- Joins a link to a crank on a toy boat, and is moved by hand between two crank holes to change the stroke.
- Datum: the crank's outer face, z = 0; mm.
- Crank hole, in ABS: a lead-in 3.55 across at the face and 0.3 deep, then 2.96 across, tapering to 2.8 at 6.8 deep. There it steps out to 3.45 and runs on to 8.9, where it is 3.5.
- Link eye: bore 4.1, from 0.2 to 3.4 outside the face, then a 5.9 recess 2.1 deep. It turns all the way round at up to about 75 r/min and must keep some end play.
- Side load 22 N at worst, centred 1.8 from the crank.
- Pushed in with a thumb; drawn out by pulling on the link, with about 10 N.
- Splashed. 40,000 a year.

A pin that goes in and out by hand suits a push rivet. Acetal is springy and slides well in the link, and moulding gives shank, barbs and head at once.

The 3.8 mm journal is 3.6 mm long, so the 3.2 mm eye has 0.4 mm of end play. Its shoulder stops on the crank, which keeps that play. Outside the hole's lead-in it bears on a ring 0.13 mm wide, or 1.5 mm²; at 40 MPa the ABS holds a push of about 60 N, ten times what the pin needs. The 5.4 mm head sits in the eye's recess.

The shank tapers with the hole. The hole's lead-in leaves its first 0.3 mm unheld, so the lever is 2.1 mm: 22 × 2.1 N mm on 2.34 mm³ gives 20 MPa, about a third of acetal's yield stress. A slit 1.2 mm wide runs 5.1 mm up from the tip and frees two legs. Each leg has a barb 1.4 mm wide that snaps behind the step. The barbs' backs slope, so a pull draws the legs together. The 10 N pull is an estimate to be tested on first mouldings.

The part in FreeCAD (millimetres):

```python
"""Crank pin. A push rivet. Its shoulder stops on the crank at z = 0, so the link keeps its end play.
It goes in with about 6 N; to change the throw, about 10 N on the link's eye draws it out over the sloping backs of its barbs."""

import math

import FreeCAD as App
import Part
from FreeCAD import Vector

DRAFT = 0.7  # degrees, on deep walls where no other is named
CRANK_Y = 22.4
CRANK_T = 2
PIN_SHANK, PIN_JOURNAL, PIN_HEAD = 2.8, 3.8, 5.4
PIN_SEAT, PIN_BARB, PIN_BARB_W = 6.8, 0.3, 1.4  # split shank that snaps behind a step in the crank
PIN_SLIT, PIN_LEG, PIN_NOSE, PIN_BACK = 1.2, 3.8, 1.3, 55  # to pass the hole each barb gives 0.34 and each tip 0.51, of the 0.6 that the slit allows
LINK_Y = 26.5
EYE_IN = 1.9


def slope(length, draft=DRAFT):
    return abs(length) * math.tan(math.radians(draft))


PIN_MOUTH = PIN_SHANK + 2 * slope(PIN_SEAT)  # hole and shank share their taper
EYE_BORE_L = 3.2
PIN_GRIP = LINK_Y - EYE_IN + EYE_BORE_L + 0.2 - CRANK_Y - CRANK_T

shank, barb, r = (PIN_SHANK - 0.1) / 2, PIN_SHANK / 2 + PIN_BARB, PIN_HEAD / 2
neck = -PIN_SEAT - 0.05
crest = neck - (barb - shank) / math.tan(math.radians(PIN_BACK))
tip = crest - PIN_NOSE

# they stand only where the legs give
points = [(0, neck), (0, tip), (shank - 0.1, tip), (barb, crest - 0.25), (barb, crest), (shank, neck), (0, neck)]
profile = Part.makePolygon([Vector(0, y, z) for y, z in points])
catches = Part.Face(profile).revolve(Vector(0, 0, 0), Vector(0, 0, 1), 360)
catches = catches.common(Part.makeBox(PIN_HEAD, PIN_BARB_W, -tip, Vector(-r, -PIN_BARB_W / 2, tip)))

# the profile lies in the plane of the slit, which takes the seam out of the legs
top = PIN_GRIP + 2.2
points = [(0, top), (0, tip), (shank - 0.2, tip), (shank, tip + 0.5), (shank, neck), (PIN_MOUTH / 2 - 0.04, 0), (PIN_JOURNAL / 2, 0), (PIN_JOURNAL / 2, PIN_GRIP), (r, PIN_GRIP), (r, PIN_GRIP + 1)]
outline = Part.makePolygon([Vector(0, y, z) for y, z in points])
dome_h = 1.2
dome_r = (r**2 + dome_h**2) / (2 * dome_h)
half = math.asin(r / dome_r) / 2
dome = Part.Arc(
    Vector(0, r, PIN_GRIP + 1),
    Vector(0, dome_r * math.sin(half), top - dome_r + dome_r * math.cos(half)),
    Vector(0, 0, top),
).toShape()
pin = Part.Face(Part.Wire(outline.Edges + [dome])).revolve(Vector(0, 0, 0), Vector(0, 0, 1), 360)
pin = pin.fuse(catches)

# slit with a round end
w = PIN_SLIT / 2
slit_end = tip + PIN_NOSE + PIN_LEG
sides = Part.makePolygon([
    Vector(-w, -r, slit_end - w),
    Vector(-w, -r, tip - 1),
    Vector(w, -r, tip - 1),
    Vector(w, -r, slit_end - w),
])
end = Part.Arc(Vector(w, -r, slit_end - w), Vector(0, -r, slit_end), Vector(-w, -r, slit_end - w)).toShape()
slit = Part.Face(Part.Wire(sides.Edges + [end])).extrude(Vector(0, 2 * r, 0))

result = pin.cut(slit).removeSplitter()
Part.show(result)
```
